This is the user's side of a phone gimbal's grip, 60,000 a year. Datum: centre of the grip's foot, x toward the user, z up; mm.

- Front shell: meets it at a curved seam, x = 0.3 at the foot to -24 at the top (z = 130); 33 wide in the handle, 37 at the top.
- Screws of 2: from the front at y = ±5.5, z = 14; from behind at y = ±10.3, z = 112.5, clamping a 2 thick motor bracket.
- Rotor, 33.2 across, turns in the top at x = -24.
- Control panel, 26 x 40 x 1.2, leaning 15.5 degrees, its joystick at x = 9.3, z = 108, two keys at y = ±5.5, 14.8 down the slope from it, and a lamp 21.4 down; board parallel, front 8.1 below the face, on three screws.
- Main board, 19 x 58, upright at x = 9.6, centred at z = 49, on four screws.
- USB-C socket in one flank at z = 99, plug 12.35 x 6.5; zoom slider opposite.
- Tripod nut in the foot, hexagon 11.
- Load: 1.8 N m from the head; hand grip and drops.

The shell has to be a tough skin and a chassis for two boards, so I mould it in PC-ABS with walls of 2 mm. They thin to about 1.3 behind the control panel and under the flats on the flanks, and to 1.4 round the rotor. The mould opens along x, away from the seam. Bosses for the main board and the four shell screws lie in that direction and need no slides. The plain hollow would leave the main board only 0.03 a side at z = 62, less than the 0.1 to 0.2 by which a routed board's edge may stray. So I open it to y = ±9.8 along the board, from the seam to x = 9.7; that gives the board 0.3 a side and leaves 1.5 of wall.

The two side openings do need one slide each. Round the socket, a flat of 13 x 7 lets the plug's body go home. The panel board's three holes lean 15.5 degrees from the draw, so they are drilled in a jig afterwards.

Three tabs on each side reach 1.6 past the seam and keep the two skins flush between the screws. The head screws' bosses press on the motor bracket, which brings the head's moment into this shell too. One of the two is cut flat on its inner side to let the joystick past. The rotor's mouth is 34.2 across, 0.5 clear all round. Ribs in the foot cage the nut.

The model, in build123d:

```python
"""Rear shell. The grip's foot lies at z = 48 here, so heights are 48 more than in the brief."""

import functools
import math
from bisect import bisect
from itertools import accumulate
from build123d import *

PAN_X = -24
GRIP_FOOT = 48
GRIP_TOP = 178
DRAFT = 0.75
RIB = 1.2
SKIN = 1.2
EDGE = 0.5
SEAM, RUN = 0.1, 0.3  # play of a cover in its recess, and between mouldings that move
SMALL_PILOT = 1.35
SMALL_BOSS = 3.8
LARGE_PILOT = 1.6
LARGE_CLEAR = 2.2
LARGE_SINK = 4.2
LARGE_BOSS = 4
HOUSING_D = 37
BELL_RIM = -3.2
STATOR_ROOM_D = 34.2
GRIP_WALL = 2
GRIP_RIM = 1.4
GRIP_SEAM = [(48, 0.3, 10.5), (50, 0.3, 12.8), (53, 0.2, 14.9), (58, 0, 16), (68, -0.3, 16.3), (90, -1.4, 16.5), (110, -2.3, 16.5), (122, -3.1, 16.7), (132, -4, 17.3),
             (140, -5.1, 17.9), (148, -7.3, 18.2), (155, -10.3, 18.4), (162, -14.2, 18.5), (168, -18.4, 18.5), (174, -22.7, 18.5), (178, -24, 18.5)]
FRONT_HANDLE = [(48, -10.3, 48.15, 2, 0.3, 0), (49.5, -12.2, 49.5, 2, 0.3, 0), (52, -14.4, 52, 2.1, 0.3, 0), (55, -15.7, 55, 2.2, 0.4, 0), (60, -16.8, 60, 2.3, 0.4, 0),
                (70, -17.5, 70, 2.3, 0.4, 0), (86, -18.6, 86, 2.3, 0.4, 0), (104, -19.9, 105, 2.3, 0.4, 0), (113, -21.1, 118, 2.3, 0.5, 0), (119, -22.5, 128, 2.2, 0.5, 0),
                (123, -24.2, 134, 2.2, 0.5, 0), (126, -26.7, 137.5, 2.1, 0.6, 0), (129, -31, 140.6, 2.1, 0.6, 0), (132, -35.3, 144, 2.1, 0.7, 0), (136, -38.2, 150.5, 2.3, 0.7, 0),
                (139, -40.3, 154.5, 2.7, 0.7, 0)]
FRONT_HEAD = [FRONT_HANDLE[-1], (152, -41.6, 161.5, 2.8, 0.6, 0), (164, -42.4, 169, 2.65, 0.5, 0), (172, -42.5, 174, 2.3, 0.4, 0), (178, -42.5, 178, 2.05, 0.3, 0)]
REAR = [(48, 10.3, 48.15, 2, 0.3, 0), (52.5, 14.7, 52.5, 2.7, 2.5, 1), (55.5, 16.6, 55.5, 3.3, 4.5, 2), (64, 17.1, 64, 3.6, 5.5, 2), (90, 16.6, 90, 3.6, 5.5, 2), (110, 16.1, 110, 3.6, 5.5, 2),
        (122, 16.2, 122, 3.6, 5.2, 2), (129, 16.3, 129, 3.7, 4.4, 4), (134, 14.9, 134, 4, 3.2, 8), (140, 13.2, 140, 4, 2.5, 10.5), (150, 10.4, 150, 4, 2.5, 10.5),
        (160, 7.7, 160, 4, 2.8, 10.5), (165, 6.3, 165, 3.4, 3.4, 8.5), (168.5, 5, 168.5, 2.5, 3, 3.5), (172.5, -0.4, 172.5, 2.15, 1, 0.5), (175.5, -3.7, 175.5, 2.05, 0.4, 0), (178, -5.5, 178, 2.05, 0.3, 0)]
NECK_Z, NECK_SPAN, NECK_LIFT = 140, 8, 0.75  # for the front shell's hollow only
FACET, FACET_SLOPE = [(15.8, 40), (15.7, 106), (16.2, 121), (18.4, 134), (20.4, 141)], 23.5  # y and z of the flat on each flank, at x = 0
FOOT_SCREW_Y, FOOT_SCREW_Z, FOOT_JOINT_X, HEAD_SCREW_Y, HEAD_SCREW_Z, HEAD_JOINT_X, HEAD_BOSS_FLAT = 5.5, 62, -0.1, 10.3, 160.5, -8.2, 7.1
SEAM_TABS, TAB_H, TAB_REACH = (80, 100, 120), 6, 1.6
APRON_T = 2
MAIN_PCB_X = 9.6
MAIN_PCB_Z = 97
MAIN_PCB_W, MAIN_PCB_L = 19, 58
MAIN_SCREWS = [(-6.8, 26.3), (6.8, 26.3), (-6.8, -8), (6.8, -8)]
NUT_AF = 11
NUT_T = 4
NUT_SPIGOT_D = 8.5
PANEL_X, PANEL_Z, PANEL_SLOPE = 9.3, 156, 15.5
PANEL_W, PANEL_TOP, PANEL_BOTTOM, PANEL_TOP_R, PANEL_BOTTOM_R = 26, 12, -28, 8.5, 12
STICK_HOLE = 8
KEY_X = 5.5
KEY_Y = -14.8
KEY_FLANGE_D = 8.4
LAMP_Y = -21.4
PANEL_PCB_Z, PANEL_PCB_T, PILOT_DEPTH = -9.1, 1, 4.6
PANEL_SCREWS = [(9.8, 0), (-7.6, -20.8), (7.6, -20.8)]
USB_Y = -6.3
USB_MOUTH_X = -16.9
USB_W = 8.94
USB_H = 3.16
USB_SEAT, USB_SEAT_R, USB_SEAT_X = (13, 7), 2, USB_MOUTH_X - 0.3  # flat for the overmould of a USB Type-C plug, 12.35 x 6.5, which stops 0.45 before the mouth
ZOOM_Y = -6.9
ZOOM_FLOOR_X = 16.2
ZOOM_WELL = (15.4, 5.4)
ZOOM_TRAVEL = 1.5
ZOOM_STEM = 3.5
ZOOM_SWITCH = (3.5, 8.4, 3.6)


def sin(degrees):
    return math.sin(math.radians(degrees))


def cos(degrees):
    return math.cos(math.radians(degrees))


def tan(degrees):
    return math.tan(math.radians(degrees))


PANEL = Plane((PANEL_X, 0, PANEL_Z), x_dir=(0, 1, 0), z_dir=(cos(PANEL_SLOPE), 0, sin(PANEL_SLOPE))).location


def outline(points, plane=Plane.XY):
    """A closed sketch through points (u, v), or (u, v, radius) at a rounded corner."""
    with BuildSketch(plane) as sketch:
        with BuildLine():
            Polyline([p[:2] for p in points], close=True)
        make_face()
        for p in points:
            if len(p) > 2:
                fillet(sketch.vertices().sort_by_distance((*p[:2], 0))[0], p[2])
    face = sketch.sketch.face()
    return face if face.normal_at().dot(plane.z_dir) > 0 else -face


def oblong(u0, u1, v0, v1, plane=Plane.XY, radius=0):
    return outline([(u, v, radius)[:3 if radius else 2] for u, v in ((u0, v0), (u1, v0), (u1, v1), (u0, v1))], plane)


def level(z):
    return Plane.XY.offset(z)


def station(x):
    return Plane.YZ.offset(x)


def peg(d, start, end, at=(0, 0), plane=Plane.XY, draft=DRAFT):
    """A boss or core pin along the plane's normal: d across at start, and drafted toward end."""
    foot = Plane(plane.from_local_coords((*at, start)), x_dir=plane.x_dir, z_dir=plane.z_dir * (1 if end > start else -1))
    length = abs(end - start)
    return Solid.make_cone(d / 2, d / 2 - length * tan(draft), length, foot) if draft else Solid.make_cylinder(d / 2, length, foot)


def bore(d, start, end, at=(0, 0), plane=Plane.XY):
    return peg(d, start, end, at, plane, 0)


def slab(x0, x1, y0, y1, z0, z1):
    return Solid.make_box(abs(x1 - x0), abs(y1 - y0), abs(z1 - z0), Plane((min(x0, x1), min(y0, y1), min(z0, z1))))


def through(stations, rows, s):
    """The row at s, on curves that pass through the given rows and never overshoot them."""
    rates = [[(v - u) / (t1 - t0) for u, v in zip(a, b)] for a, b, t0, t1 in zip(rows, rows[1:], stations, stations[1:])]
    slopes = [rates[0], *([2 * p * q / (p + q) if p * q > 0 else 0 for p, q in zip(a, b)] for a, b in zip(rates, rates[1:])), rates[-1]]
    k = min(max(bisect(stations, s) - 1, 0), len(rows) - 2)
    h = stations[k + 1] - stations[k]
    t = min(max((s - stations[k]) / h, 0), 1)
    return [(1 + 2 * t) * (1 - t) ** 2 * a + t * (1 - t) ** 2 * h * p + t * t * (3 - 2 * t) * b + t * t * (t - 1) * h * q for a, b, p, q in zip(rows[k], rows[k + 1], slopes[k], slopes[k + 1])]


def seam_at(z):
    """x of the seam and half the width of the grip."""
    return through([row[0] for row in GRIP_SEAM], [row[1:] for row in GRIP_SEAM], z)


def half_section(seam, crown, half, fullness, lean, flat):
    """A D-shaped section from the seam out to the crown."""
    quarter = [k * 90 / 200 for k in range(200)]
    rise = [sin(t) ** (2 / fullness) for t in quarter]
    side = [(flat + (half - flat - lean * r) * cos(t) ** (2 / fullness), r) for t, r in zip(quarter, rise)] + [(flat, 1)] * (flat > 0.01)
    fine = [seam + (crown - seam) * r + Vector(0, y, 0) for y, r in side + [(0, 1)] + [(-y, r) for y, r in side[::-1]]]
    run = [0, *accumulate((b - a).length for a, b in zip(fine, fine[1:]))]
    steps = 20
    spots = [(bisect(run, s := run[-1] * k / steps) - 1, s) for k in range(1, steps)]
    points = [fine[0], *(fine[i] + (fine[i + 1] - fine[i]) * ((s - run[i]) / (run[i + 1] - run[i])) for i, s in spots), fine[-1]]
    ways = [((crown - seam) * way - Vector(0, lean, 0)).normalized() * (run[-1] / steps) for way in (1, -1)]
    return Wire([Edge.make_spline(points, ways, parameters=list(range(steps + 1)), scale=False), Edge.make_line(fine[-1], fine[0])])


def grip_loft(rows, side, depth, count):
    """Half of the grip, depth under its skin. With a depth it runs on past the seam and out of the top."""
    run = [0, *accumulate(math.dist(a[1:3], b[1:3]) for a, b in zip(rows, rows[1:]))]
    start = 1.4 * depth if rows[0][0] == GRIP_FOOT else 0
    sections = []
    for k in range(count):
        s = start + (run[-1] - start) * k / (count - 1)
        z, x, crown_z, fullness, lean, flat = through(run, rows, s)
        if depth and k == 0 and start:
            z, crown_z = GRIP_FOOT + depth - 0.15, GRIP_FOOT + depth + 0.05
        seam_x, half = seam_at(z)
        seam, crown = Vector(seam_x + side * SEAM, 0, z), Vector(x, 0, crown_z)
        if depth:
            before, after = through(run, rows, s - 2), through(run, rows, s + 2)
            out, along = (crown - seam).normalized(), Vector(after[1] - before[1], 0, after[2] - before[2]).normalized()
            flare = (seam_at(z + 1)[1] - seam_at(z - 1)[1]) / 2
            thinning = max(0, 1 - (GRIP_TOP - crown_z) / 8)  # the wall thins to the rim round the rotor
            wall = depth * (1 - thinning * (1 - GRIP_RIM / GRIP_WALL))
            steep = 1 if rows[0] is FRONT_HEAD[0] or rows is FRONT_HANDLE and k == count - 1 else min(1 / out.cross(along).length, 1.8)
            crown -= out * wall * (steep + (1 - steep) * thinning ** 4)
            if rows is FRONT_HANDLE:
                crown += Vector(0, 0, NECK_LIFT * depth * cos(90 * min(abs(crown_z - NECK_Z) / NECK_SPAN, 1)) ** 2)
            seam -= out * 0.6 * depth
            half, flat = half - wall * math.hypot(1, flare) + 0.03 * depth, flat * 0.93
            if k == count - 1 and rows[-1][0] == GRIP_TOP:
                seam, crown = seam + Vector(0, 0, 0.2 * depth), crown + Vector(0, 0, 0.2 * depth)
        sections.append(half_section(seam, crown, half, fullness, lean, flat))
    return Solid.make_loft(sections)


@functools.cache
def rear_body(depth=0):
    return grip_loft(REAR, 1, depth, 48)


FOOT_SCREWS = [(side * FOOT_SCREW_Y, FOOT_SCREW_Z) for side in (-1, 1)]
HEAD_SCREWS = [(side * HEAD_SCREW_Y, HEAD_SCREW_Z) for side in (-1, 1)]
APRON_BACK = HEAD_JOINT_X + APRON_T
NUT_Z, MID_WALL, SCREW_SEAT = GRIP_FOOT + GRIP_WALL, 1.4, 1.6
REAR_END = 18


def web(y0, y1, z0, z1, tip, root):
    """A rib along x, with these sizes at its tip and drafted toward its root."""
    grow = abs(root - tip) * tan(DRAFT)
    return Solid.make_loft([oblong(y0, y1, z0, z1, station(tip)).outer_wire(), oblong(y0 - grow, y1 + grow, z0 - grow, z1 + grow, station(root)).outer_wire()], ruled=True)


def nut_cage(tip, root):
    inside, roof = NUT_AF / 2 + RUN / 2, NUT_Z + NUT_T + RUN / 2
    return [web(-inside - 1, inside + 1, roof, roof + 1, tip, root), *[web(y, y + 1, NUT_Z - 1, roof + 1, tip, root) for y in (inside, -inside - 1)]]


def bell_room(side):
    """A shell's half of the mouth in which the rotor runs, drafted toward the seam."""
    r, reach = STATOR_ROOM_D / 2, 3
    x, y = side * r * sin(DRAFT), r * cos(DRAFT)
    with BuildSketch(Plane((PAN_X, 0, GRIP_TOP + BELL_RIM - RUN))) as sketch:
        with BuildLine():
            ThreePointArc((x, y), (side * r, 0), (x, -y))
            Polyline((x, -y), (x - side * reach, -y - reach * tan(DRAFT)), (x - side * reach, y + reach * tan(DRAFT)), (x, y))
        make_face()
    return Solid.extrude(sketch.sketch.face(), (0, 0, 1 - BELL_RIM))


def flank_facet():
    with BuildSketch(station(0)) as profile:
        with BuildLine():
            Polyline(FACET[-1], (HOUSING_D, FACET[-1][1]), (HOUSING_D, FACET[0][1]), *FACET[:2])
            Spline(FACET[1:], tangents=[(0, 1), (0.3, 1)])
        make_face()
    slope = Vector(1, -tan(FACET_SLOPE), 0)
    return Solid.extrude(Pos(slope * -4) * profile.sketch.face(), slope * (REAR_END + 4))


def panel_outline(z, gap=0):
    half = PANEL_W / 2 + gap
    top, bottom = PANEL_TOP + gap, PANEL_BOTTOM - gap
    return outline([(-half, bottom, PANEL_BOTTOM_R), (half, bottom, PANEL_BOTTOM_R), (half, top, PANEL_TOP_R), (-half, top, PANEL_TOP_R)], level(z))


def on_panel(x, y, z):
    return (PANEL * Pos(x, y, z)).position


def usb_mouth(x, gap):
    """The outline of the socket, across the panel's x."""
    with BuildSketch(station(x)) as sketch:
        with Locations((USB_Y, PANEL_PCB_Z - USB_H / 2)):
            RectangleRounded(USB_W + 2 * gap, USB_H + 2 * gap, 1.25 + gap)
    return sketch.sketch.face()


def usb_seat(x):
    """The room that the plug's overmould takes, across the panel's x."""
    (width, height), z = USB_SEAT, PANEL_PCB_Z - USB_H / 2
    return oblong(USB_Y - width / 2, USB_Y + width / 2, z - height / 2, z + height / 2, station(x), USB_SEAT_R)


def usb_opening():
    return PANEL * (Solid.extrude(usb_mouth(USB_MOUTH_X + 3, 0.25), (-6, 0, 0)) + Solid.extrude(usb_seat(USB_SEAT_X), (-3, 0, 0)))


def zoom_outline(size, x, radius=None):
    """A rounded oblong about the zoom slider's middle, across the panel's x."""
    z = PANEL_PCB_Z - ZOOM_SWITCH[2] / 2
    return oblong(ZOOM_Y - size[0] / 2, ZOOM_Y + size[0] / 2, z - size[1] / 2, z + size[1] / 2, station(x), size[1] / 2 - SEAM if radius is None else radius)


def zoom_opening():
    slot = (ZOOM_STEM + 2 * ZOOM_TRAVEL + 2 * RUN, ZOOM_STEM + 2 * RUN)
    return Solid.extrude(zoom_outline(ZOOM_WELL, ZOOM_FLOOR_X), (3, 0, 0)) + Solid.extrude(zoom_outline(slot, ZOOM_FLOOR_X, EDGE), (-3, 0, 0))


def rear_moulding():
    """The rear shell as it leaves the mould."""
    board_front = PANEL_PCB_Z + PANEL_PCB_T
    with BuildPart() as shell:
        add(rear_body())
        add([flank_facet(), flank_facet().mirror(Plane.XZ)], mode=Mode.SUBTRACT)
        add(rear_body(GRIP_WALL), mode=Mode.SUBTRACT)
        board_y, board_z = MAIN_PCB_W / 2 + RUN, MAIN_PCB_L / 2 + RUN
        # Room for the main board's edges, cut before its bosses are added, as they stand 0.1 proud of its floor
        add(web(-board_y, board_y, MAIN_PCB_Z - board_z, MAIN_PCB_Z + board_z, MAIN_PCB_X + SEAM, 0), mode=Mode.SUBTRACT)
        with BuildPart():  # ribs and bosses
            for x, y in PANEL_SCREWS:
                tip = on_panel(x, y, board_front)
                add(peg(SMALL_BOSS + RUN, tip.X - 1, REAR_END, (tip.Y, tip.Z + 0.3), Plane.YZ, -DRAFT))
            split(bisect_by=Plane(PANEL).offset(board_front), keep=Keep.TOP)
            for at in HEAD_SCREWS:
                add(peg(LARGE_SINK + 2 * RIB - 0.2, APRON_BACK, REAR_END, at, Plane.YZ, -DRAFT))
            add(web(0, HEAD_BOSS_FLAT, HEAD_SCREW_Z - 3, HEAD_SCREW_Z + 3, REAR_END, APRON_BACK - 1), mode=Mode.SUBTRACT)  # lets the joystick past
            for at in FOOT_SCREWS:
                add(peg(LARGE_BOSS, FOOT_JOINT_X, REAR_END, at, Plane.YZ, -DRAFT))
            for x, y in MAIN_SCREWS:
                add(peg(SMALL_BOSS, MAIN_PCB_X, REAR_END, (x, MAIN_PCB_Z + y), Plane.YZ, -DRAFT))
            add(nut_cage(2 * RUN, REAR_END))
            for z in SEAM_TABS:
                x, half = seam_at(z - TAB_H / 2)
                for side in (-1, 1):
                    add(web(*sorted((side * (half - GRIP_WALL - 1.3), side * half)), z - TAB_H / 2, z + TAB_H / 2, x + 2 * SEAM, REAR_END))
            add(rear_body(MID_WALL), mode=Mode.INTERSECT)
        for z in SEAM_TABS:  # tabs that keep the seam flush
            x, half = seam_at(z - TAB_H / 2)
            for side in (-1, 1):
                add(slab(x - TAB_REACH, x + 1, side * (half - GRIP_WALL - 1.2), side * (half - GRIP_WALL - 0.15), z - TAB_H / 2 + SEAM, z + TAB_H / 2 - SEAM))
        with BuildPart(mode=Mode.SUBTRACT):
            extrude(PANEL * panel_outline(-SKIN, SEAM), 3, taper=-PANEL_SLOPE - 1)
            for x, y, d in ((0, 0, STICK_HOLE + 1), (-KEY_X, KEY_Y, KEY_FLANGE_D + 0.9), (KEY_X, KEY_Y, KEY_FLANGE_D + 0.9)):
                at = on_panel(x, y, -SKIN - 0.6)
                add(bore(d, at.X - 2.5, at.X + 3, (at.Y, at.Z), Plane.YZ))
            low, high = on_panel(0, LAMP_Y - 2.4, -SKIN - 0.6), on_panel(0, KEY_Y, -SKIN - 0.6)
            extrude(oblong(-KEY_X, KEY_X, low.Z, high.Z, station(high.X - 2), 1), 7)
            add([usb_opening(), PANEL * zoom_opening(), bell_room(1)])
            tab = PANEL * oblong(USB_MOUTH_X + 1.1, -PANEL_W / 2, USB_Y - 7.2, USB_Y + 7.2, level(board_front + 2 * SEAM))
            extrude(tab, REAR_END, dir=(-1, -tan(DRAFT), 0))  # lets the socket and its board in
            add(bore(NUT_SPIGOT_D + SEAM, GRIP_FOOT - 1, NUT_Z + 0.5))
            for at in HEAD_SCREWS:
                add([peg(LARGE_SINK, APRON_BACK + SCREW_SEAT, REAR_END, at, Plane.YZ, -DRAFT), bore(LARGE_CLEAR, APRON_BACK - 1, APRON_BACK + 2, at, Plane.YZ)])
            for at in FOOT_SCREWS:
                add(peg(LARGE_PILOT + SEAM, FOOT_JOINT_X, FOOT_JOINT_X + 7.5, at, Plane.YZ))
            for x, y in MAIN_SCREWS:
                add(peg(SMALL_PILOT + SEAM / 2, MAIN_PCB_X, MAIN_PCB_X + PILOT_DEPTH, (x, MAIN_PCB_Z + y), Plane.YZ))
    return shell.part


with BuildPart() as shell:
    add(rear_moulding())
    add([PANEL * bore(SMALL_PILOT, PANEL_PCB_Z, PANEL_PCB_Z + PANEL_PCB_T + PILOT_DEPTH, at) for at in PANEL_SCREWS], mode=Mode.SUBTRACT)  # drilled, as they lie aslant

result = shell.part
```
